A person lying face down rests their forehead between two parallel steel tubes, 28.6 mm in diameter and 360 mm apart between centres. We need the soft surface that spans them. A foam block, 156 mm wide and as thick as the tubes, fills the gap between them and has to be held in place, top and bottom.

The forehead rests on it for hours, so no edges or hard fittings on top. Riders like it at different places along the tubes, so it should be movable by hand but not creep by itself. It sees sweat, sun, dust and rain, and gets wiped down. The tubes are joined at one end and open at the other until they go into the bed. Quantity is 120 a year.

A closed band round both tubes gives a smooth top, and its underside holds the foam. I cut a strip of 2 mm padded fabric, wrap it and close it with a lapped seam. It then slips over the open end of the tubes, so it needs no buckles or screws near the face.

The band is 160 mm wide, which covers the 156 mm foam with 2 mm to spare on each side. Inside, its ends are round, to the tubes' own 28.6 mm diameter, and its two flat sides run straight from tube to tube against the foam.

It is drawn as sewn, before it is stretched: for tubes 356 mm apart and not 360. The way round the tubes is 810 mm. A loop only 0.16 mm shorter than that could go on slack and creep, because a sewn seam varies by far more. So I make it 8 mm shorter, 802 mm inside, in a fabric that stretches by that 1% when pulled by hand. Then it goes on stretched. Whether that tension is enough to keep it from creeping, while a push by hand still moves it along, is to be tested.

CAD program (FreeCAD, mm):

```python
"""Headrest sleeve."""

import FreeCAD as App
import Part
from FreeCAD import Vector

HOOP_W = 28.575  # outside width; the tubes run along y
RAIL_Y = 180
HEADREST_WIDTH = 160
HEADREST_CLOTH = 2
HEADREST_HALF = RAIL_Y - 2  # as sewn: 8 short round the loop, to stretch onto the tubes


def slot(height):
    r = height / 2
    x = HEADREST_HALF
    y = -HEADREST_WIDTH / 2
    z = HEADREST_CLOTH + HOOP_W / 2
    wire = Part.Wire([
        Part.LineSegment(Vector(-x, y, z - r), Vector(x, y, z - r)).toShape(),
        Part.Arc(Vector(x, y, z - r), Vector(x + r, y, z), Vector(x, y, z + r)).toShape(),
        Part.LineSegment(Vector(x, y, z + r), Vector(-x, y, z + r)).toShape(),
        Part.Arc(Vector(-x, y, z + r), Vector(-x - r, y, z), Vector(-x, y, z - r)).toShape(),
    ])
    return Part.Face(wire).extrude(Vector(0, HEADREST_WIDTH, 0))


sleeve = slot(HOOP_W + 2 * HEADREST_CLOTH).cut(slot(HOOP_W))

result = sleeve
Part.show(result)
```
